One pole of a rail-mounted 400 V switch is closed on its right by this part, which also carries one end of the handle. Sideways sizes run from the pole's mid-plane, depths from the rail's face forwards, heights from the rail's centre.

- It meets the middle frame at 8.9 mm; the next pole or a neighbouring device touches at 17.8.
- Handle hub: 7.8 mm diameter, from 13.1 to 16.9, axis at depth 52.3.
- Frame spigots, 4.5 diameter and 4 long, at depths 34.5 and 3.6, heights ±25. Rivets of 2 mm pass through them, and two more run without spigots at depth 50.6, heights ±18.7. Rivet heads, 3.8 by 0.7, must not stand proud.
- A terminal screw on the 8.9 plane at height −33, its head 8.6 across, is turned by a 4 mm key and must not fall out. The mirrored left side has a second one at +33.
- A 9.2 mm cable enters from below on the same plane, between depths 9.6 and 19.
- Arc gas must escape at top and bottom.
- The back hooks behind the upper lip of a TH35 rail, 35 mm high. It also guides a wing of the rail latch, which lies 1.3 to 3.3 behind the rail's face, at heights −22 to −35.7, reaches 12 sideways and slides down by 3.8.
- Large moulds have no side slides; 200,000 a year.

A lid that is pulled straight off its core meets all of this. It is moulded in flame-retardant polycarbonate with 0.6 degrees of draft. Most walls are 1.5 mm; those above and below the terminal pockets are 2.5 to 3.5 mm, so they cool last and may show sink marks.

The screw holes and the cable mouth lie on the joint, so the shell carries only their halves and the mould needs no slides. The screw holes are 6.8 mm: the key passes, the 8.6 mm head doesn't. The upper hole has no screw behind it here; it matches the left side.

The hub turns in an 8 mm bore, and a 1.6 mm pad thickens the wall round it. Sockets 4.2 mm deep take the spigots. Outside, 1 mm deep sinks hide the rivet heads and keep the side flat. A 1.4 mm channel round the rear rivet bosses leads the gas to the top and bottom. Grooves beside the terminals take laps of the frame, which lengthen the surface path through the joint.

The model, in build123d:

```python
"""Right shell. x runs from the pole's mid-plane, y from the rail's face and z up from the rail's centre.

The front lies toward -y, so a depth of 52.3 is y = -52.3.
"""

from math import cos, radians, sin, tan
from build123d import *

MODULE = 17.8
SEAM = MODULE / 2
WALL = 1.5
RIB = 1.2
DRAFT = 0.6
FIT, PLAY, SLACK = 0.12, 0.2, 0.3  # clearances of pieces that are laid in, of pieces that move, and across the bends of a stamping
SLOPE = tan(radians(DRAFT))
HALF_H, BAND_H, BAND_FRONT, BAND_REAR = 41, 42, -33.5, -2.7
SHOULDER, NOSE_FRONT, NOSE_SAG, NOSE_H = -44, -57, 1, 22.5  # DIN 43880 nose, 45 high
RAIL_H, RAIL_SLOT, CLAW_REACH, BACK = 17.7, 1.2, 2.5, 4.8  # IEC 60715 rail TH35, recess 35.4
FOOT_NOTCH, FOOT_LIP, FOOT_SLOT, BEVEL_Z = -20.2, -18.2, 1.6, -38.7
SCREW_Z, ACCESS_D = 33, 6.8
SIDE_HOLES, SIDE_HOLE_D, SIDE_HOLE_DEPTH = [(-0.3, 33.5), (-51.8, -13.2)], 3.8, 3.3
SEAT, RIB_TOP = 5.15, 3.5  # slot floors and low ribs, from the seam
VENT_W, PROP_ZS, LAP, FUNNEL = 1.4, (7.2, 10.2, 16.2), 3, 1
BODY_RIVETS = [(y, z) for y in (-34.5, -3.6) for z in (25, -25)]
NOSE_RIVETS = [(-50.6, z) for z in (18.7, -18.7)]
RIVET_HOLE = 2.4
SINK_D, NOSE_SINK_D, SINK = 5, 4.3, 1
BOSS_R, NOSE_BOSS_R, SPIGOT_R, SPIGOT_L = 3.4, 2.35, 2.25, 4  # spigots lengthen the creepage to the rivets
AXIS_Y = -52.3
DRUM_R = 7
DRUM_X = 13.1
BORE_R = 4
GAP = 3.3
WIPE = 1 + PLAY  # the overtravel, and the play that the springs take up in hub, cam eye and roller
STROKE = GAP + WIPE
CAP_T = 1.2
SKIRT_T = 1
CAP_TAIL = -41.3
PIVOT_Y = -54.5
PIVOT_Z = -20.9
EAR_R = 1.6
COVER_FRONT = -59
COPPER_T = 3
COPPER_R = 3
CONTACT_Y, TONGUE_Y = -10, -22
CONTACT_END = 6.4
STEP_Z = 22.4
TONGUE_END = 37.2
TIP_T = 1
BRIDGE_Y = CONTACT_Y - 2 * TIP_T
SCREEN_Y = TONGUE_Y - SLACK - RIB  # front of the wall between the arcs and the handle
CAGE_L = 8.8
CAGE_T = 2
OPENING = 9.4
SHUTTER_T = 0.9
CAGE_BACK = TONGUE_Y + COPPER_T + OPENING + CAGE_T
POCKET_IN, POCKET_OUT = SCREW_Z - CAGE_L / 2 - PLAY, SCREW_Z + CAGE_L / 2 + SHUTTER_T + PLAY
SCREW_L = 14.5
HEAD_H = 3
HEAD_Y = TONGUE_Y - SCREW_L - HEAD_H
SLIDER_T = 8.4
SLIDER_FRONT = -23.4
SPARE = 0.5
BUFFER_Y = SLIDER_FRONT - STROKE - PLAY - RIB  # front of the rib that holds a slider until the handle is in
LATCH_TRAVEL = 3.8
WING_T = 2
WING_TOP = -22
WING_END = -35.7
LATCH_Y = RAIL_SLOT + 0.1
ADD, CUT = Mode.ADD, Mode.SUBTRACT


def area(u0, u1, v0, v1, mode=ADD):
    """A rectangle between its limits, in the open sketch."""
    with Locations(((u0 + u1) / 2, (v0 + v1) / 2)):
        Rectangle(abs(u1 - u0), abs(v1 - v0), mode=mode)


def discs(centres, radius, mode=ADD):
    with Locations(*centres):
        Circle(radius, mode=mode)


def polar(radius, angle):
    return radius * cos(radians(angle)), radius * sin(radians(angle))


def tapered(sketch, plane, depth, mode=ADD):
    """Extrudes a sketch from a plane into the open part, narrowing by the mould's draft."""
    way, solids = plane.z_dir * depth, []
    for face in sketch.sketch_local.faces():
        prism = Solid.extrude(plane * face, way)
        sides = [f for f in prism.faces() if abs(f.normal_at().dot(plane.z_dir)) < 0.5]
        solids.append(prism.draft(sides, Plane(plane.origin, z_dir=way), DRAFT))
    add(solids, mode=mode)


def nose(front=0, top=0):
    """The bowed side view of the nose, set in from its front and its top."""
    edge = NOSE_FRONT + NOSE_SAG + front
    z0, z1 = (NOSE_H - top + (y - SHOULDER) * SLOPE for y in (edge, CAP_TAIL))
    with BuildSketch() as view:
        with BuildLine():
            ThreePointArc((edge, z0), (NOSE_FRONT + front, 0), (edge, -z0))
            Polyline((edge, -z0), (CAP_TAIL, -z1), (CAP_TAIL, z1), (edge, z0))
        make_face()
    return view.sketch


def ear_room():
    with BuildSketch() as room:
        area(COVER_FRONT, PIVOT_Y + EAR_R + 0.3, -NOSE_H - 1, PIVOT_Z + EAR_R + 0.3)
        fillet(room.vertices().sort_by(Axis((0, 0, 0), (1, 1, 0)))[-1], EAR_R)
    return room.sketch


def outline(shell):
    """Side view of a shell, or of the middle frame, whose lower foot gives way to the latch."""
    band = [(SHOULDER, HALF_H), (BAND_FRONT, HALF_H), (BAND_FRONT + 2.4, BAND_H), (BAND_REAR - 1.6, BAND_H), (BAND_REAR, HALF_H)]
    under = [(y, -z) for y, z in reversed(band)]
    claw = [(3, HALF_H), (BACK, 21.5), (BACK, 18), (2.7, RAIL_H - CLAW_REACH), (RAIL_SLOT + 0.2, RAIL_H - CLAW_REACH),
            (RAIL_SLOT, RAIL_H), (0, RAIL_H)]
    if shell:
        foot = [(0, FOOT_NOTCH), (FOOT_SLOT, FOOT_NOTCH), (FOOT_SLOT, FOOT_LIP), (FOOT_SLOT + RIB, FOOT_LIP), (BACK, FOOT_NOTCH),
                (BACK, -HALF_H), *under]
    else:  # a ledge under the rail, and a bevel that lets a screwdriver reach the latch
        foot = [(0, -RAIL_H), (LATCH_Y - PLAY, -RAIL_H), (LATCH_Y - PLAY, -RAIL_H - WALL), (0, -RAIL_H - WALL), (0, BEVEL_Z), *under[1:]]
    with BuildSketch() as view:
        Polygon(*reversed(band + claw + foot), align=None)
        fillet(view.vertices().group_by(Axis.X)[0], 1.2)
    return view


def nose_core(shell):
    """What lies under the caps."""
    with BuildSketch() as view:
        add(nose(CAP_T + FIT, SKIRT_T + FIT))
        add(ear_room(), mode=CUT)
        if shell:
            discs([(AXIS_Y, 0)], DRUM_R)
    return view


def chamber(seam, depth, shell):
    """Hollows half the chamber of one current path, from a seam down to its floor"""
    side, guide, inner = 1 if depth > 0 else -1, SLIDER_T / 2 + PLAY, POCKET_IN - WALL
    boss_y, boss_z = BODY_RIVETS[2]
    with BuildSketch() as rooms:
        if shell:  # arc gas passes the plates and the conductor's edges, rounds the rear boss, and leaves at the top or bottom
            discs([(boss_y, boss_z)], BOSS_R + VENT_W)
            area(CONTACT_Y, BACK, boss_z, BAND_H, CUT)
            area(0, VENT_W, -WING_TOP, BAND_H)
        area(SHOULDER + WALL, -WALL, 0, inner)
        area(AXIS_Y - DRUM_R - 1, CAP_TAIL, 0, NOSE_H + 2 * FIT)
        area(SHOULDER + WALL, -WALL, POCKET_IN, POCKET_OUT)
        area(CAGE_BACK + FIT, CAGE_BACK + FIT + WALL, POCKET_IN, TONGUE_END, CUT)  # behind the cage
        for y0, y1 in ((BUFFER_Y + WALL, BRIDGE_Y - COPPER_T - GAP - 1), (CONTACT_Y + SPARE, 0)):  # slider guides
            area(y0, y1, guide, guide + RIB, CUT)
        area(SCREEN_Y, SCREEN_Y + RIB, guide, inner, CUT)
        area(CONTACT_Y - 6, CONTACT_Y - 6 + RIB, STEP_Z + COPPER_T + PLAY, inner, CUT)  # over the conductor's step
        for z in PROP_ZS:  # behind the conductor
            area(CONTACT_Y + 1, 0, z, z + RIB, CUT)
        mirror(about=Plane.XZ)
        Polygon((0, RAIL_H + WALL), (BACK - WALL, RAIL_H + WALL), (VENT_W, HALF_H - WALL), (0, HALF_H - WALL), align=None)
        if shell:
            area(LATCH_Y - PLAY / 2, LATCH_Y + WING_T + PLAY, WING_END - LATCH_TRAVEL, WING_TOP)  # latch guide
        else:
            discs(NOSE_RIVETS, NOSE_BOSS_R, CUT)
        discs(BODY_RIVETS, BOSS_R - 0.05, CUT)
    tapered(rooms, seam, depth, CUT)
    with BuildSketch() as seats:
        area(CONTACT_Y, CONTACT_Y + COPPER_T + SEAT * SLOPE, CONTACT_END, STEP_Z - COPPER_R)
        mirror(about=Plane.XZ)
    tapered(seats, seam, side * SEAT, CUT)
    with BuildSketch() as ribs:
        area(SHOULDER + 1, HEAD_Y - 2 * FIT, SCREW_Z - 1, SCREW_Z + 1)  # keeps the screw in
        with Locations((CONTACT_Y - COPPER_R, STEP_Z - COPPER_R)):  # in the conductor's bend, and keeps it on its props
            discs([polar(COPPER_R - PLAY - 1, 45)], 1)
        mirror(about=Plane.XZ)
    tapered(ribs, seam.offset(depth), side * RIB_TOP - depth)
    with BuildSketch() as laps:  # lengthen the creepage from the terminals through the seam
        area(SHOULDER + WALL + FIT * (not shell), TONGUE_Y + 1 + FIT * shell, POCKET_OUT - shell, POCKET_OUT + 1.1 + FIT * shell)
        mirror(about=Plane.XZ)
    tapered(laps, seam, LAP + PLAY * shell, CUT if shell else ADD)
    with BuildSketch(Plane.XZ.offset(-SHOULDER)) as access:
        discs([(seam.origin.X, z) for z in (SCREW_Z, -SCREW_Z)], ACCESS_D / 2)
    extrude(access.sketch, WALL + 0.5, both=True, mode=CUT)


def terminal(x, side, end):
    """Opens half a pocket to its tongue and, by a funnel, to its cable. This shell's upper pocket has neither, and stays empty"""
    front, rear = TONGUE_Y + COPPER_T, CAGE_BACK - CAGE_T
    with BuildSketch() as ways:
        area(TONGUE_Y - SLACK, front + 2 * SLACK, end * STEP_Z, end * SCREW_Z)
        area(front, rear, end * (SCREW_Z + 1), end * BAND_H)
        with Locations(((front + rear) / 2, end * BAND_H)):
            Trapezoid(OPENING + 4 * FUNNEL, 2 * FUNNEL, 45, rotation=90 + 90 * end)
    tapered(ways, Plane.YZ.offset(x), side * SEAT, CUT)


def bores(centres, diameter, x0, x1, mode=CUT):
    """Round holes, or studs, along x."""
    with BuildSketch(Plane.YZ.offset(x0)) as circles:
        discs(centres, diameter / 2)
    extrude(circles.sketch, x1 - x0, mode=mode)


def cored(centres, diameter, x0, x1, mode=CUT):
    """Deep holes, or bosses, along x, with draft."""
    with BuildSketch() as circles:
        discs(centres, diameter / 2)
    tapered(circles, Plane.YZ.offset(x0), x1 - x0, mode)


floor = Plane.YZ.offset(MODULE - WALL)
cheek_h = MODULE - WALL - DRUM_X - PLAY
with BuildPart() as shell:
    tapered(outline(True), Plane.YZ.offset(SEAM), SEAM)
    chamfer(shell.faces().sort_by(Axis.X)[-1].edges(), 0.3)
    tapered(nose_core(True), Plane.YZ.offset(SEAM), SEAM)
    chamber(Plane.YZ.offset(SEAM), SEAM - WALL, True)
    terminal(SEAM, 1, -1)
    with BuildSketch() as cheek:
        discs([(AXIS_Y, 0)], DRUM_R - (SEAM - WALL) * SLOPE)
        discs([(AXIS_Y, 0)], DRUM_R - WALL, CUT)
        area(AXIS_Y - 2.6, SHOULDER, -DRUM_R, DRUM_R, CUT)
        discs(SIDE_HOLES, SIDE_HOLE_D / 2 + WALL)
    tapered(cheek, floor, -cheek_h)
    with BuildSketch() as pads:  # hub bearing, and the floors of the rivet sinks
        discs([(AXIS_Y, 0)], DRUM_R - 1)
        discs(NOSE_RIVETS, NOSE_SINK_D / 2 + 0.85)
        area(AXIS_Y - DRUM_R, SHOULDER, -21, 21, Mode.INTERSECT)
        area(NOSE_FRONT, PIVOT_Y + EAR_R + 0.5, -NOSE_H, PIVOT_Z + EAR_R + 0.5, CUT)
    tapered(pads, floor, -1.6)
    cored(NOSE_RIVETS, 2 * NOSE_BOSS_R, MODULE - WALL, SEAM, ADD)
    cored(BODY_RIVETS + NOSE_RIVETS, RIVET_HOLE, SEAM, MODULE)
    cored(BODY_RIVETS, 2 * (SPIGOT_R + FIT), SEAM, SEAM + SPIGOT_L + PLAY)
    bores(BODY_RIVETS, SINK_D, MODULE - SINK, MODULE)
    bores(NOSE_RIVETS, NOSE_SINK_D, MODULE - SINK, MODULE)
    bores([(AXIS_Y, 0)], 2 * BORE_R, SEAM, MODULE)
    cored(SIDE_HOLES, SIDE_HOLE_D, MODULE, MODULE - SIDE_HOLE_DEPTH)
    with BuildSketch(Plane.YZ.offset(MODULE)) as half_ring:
        discs([(AXIS_Y, 0)], DRUM_R - 0.2)
        discs([(AXIS_Y, 0)], BORE_R + 1.2, CUT)
        area(AXIS_Y - DRUM_R, AXIS_Y + 0.4, -DRUM_R, DRUM_R, CUT)
    extrude(half_ring.sketch, -0.2, mode=CUT)

result = shell.part
```
